We need the bottom plate of the cooling trough that stands on the sampler's flat steel base. Positions are from the middle of its front edge, y to the rear.

Four PVC walls, 4 thick, are cemented on top, flush with an outline of 522 x 242. The base has two screw heads, 7 across and 4 high, at x ±230, y 250; they must locate the trough, which is lifted off them and drawn forward for cleaning. The housing's front wall is at y 276. Magnetic stirrer poles end 2 mm below the plate and have to reach stir bars in glass above it, so every millimetre counts. The trough holds water 55 mm deep, may be lifted full, and catches spilt sulphuric acid. Forty a year.

The stirrer wants this plate thin and non-magnetic, and the acid wants a plastic that cements well to the walls. So it is PVC, 4 mm, the same thickness as the walls, and routed from sheet.

Resting on the base it carries almost nothing. Lifted full, 55 mm of water presses with 0.54 kPa over a clear width of 234. Taken as a simple strip, that gives 1.4 MPa, which is small for PVC, so going thicker would only weaken the stirring.

The plate covers the full 522 x 242, and the walls stand on it, so the joints are plain. Two ears 20 wide reach 16 beyond the rear edge, with 18 left to the housing. Each has an 8 mm hole round a 7 mm screw head, loose enough to drop on by feel. The heads are no higher than the plate, so lifting by a few millimetres frees it. The ears' roots have a radius of 3.2.

The model, in build123d:

```python
"""Trough floor."""

from build123d import *

UP = (0, 0, 1)
SIDES = (-1, 1)
CAP_HEAD = {3: (5.5, 3), 4: (7, 4), 5: (8.5, 5)}  # ISO 4762
CLEAR_T = 4  # the blue clear sheet
MILL_R = 3.2  # inside corners of milled pieces
TRAY_PINS = [(s * 230, -26) for s in SIDES]  # screw heads that locate the trough
TROUGH, TROUGH_Y = (522, 242, 112), -155
TROUGH_EAR = (20, 16)


def block(x, y, z, mode=Mode.ADD):
    """A box between the limits x, y and z."""
    with Locations((min(x), min(y), min(z))):
        Box(*(abs(b - a) for a, b in (x, y, z)), align=Align.MIN, mode=mode)


def drill(points, way, d, depth):
    with Locations(*[Plane(p, z_dir=way) for p in points]):
        Cylinder(d / 2, depth, align=(Align.CENTER, Align.CENTER, Align.MIN), mode=Mode.SUBTRACT)


def trough_plate(length, height):
    with BuildPart() as plate:
        block((-length / 2, length / 2), (0, height), (0, CLEAR_T))
    return plate.part


pins = [(x, y - TROUGH_Y + TROUGH[1] / 2) for x, y in TRAY_PINS]
with BuildPart() as floor:
    add(trough_plate(*TROUGH[:2]))
    with BuildSketch():
        with Locations(*[(x, TROUGH[1]) for x, _ in pins]):
            RectangleRounded(TROUGH_EAR[0], 2 * TROUGH_EAR[1], 4)
    extrude(amount=CLEAR_T)
    fillet([edge for edge in floor.edges().filter_by(Axis.Z) if abs(edge.center().Y - TROUGH[1]) < 0.01 and abs(edge.center().X) < TROUGH[0] / 2 - 1], MILL_R)
    drill(pins, UP, CAP_HEAD[4][0] + 1, CLEAR_T)

result = floor.part
```
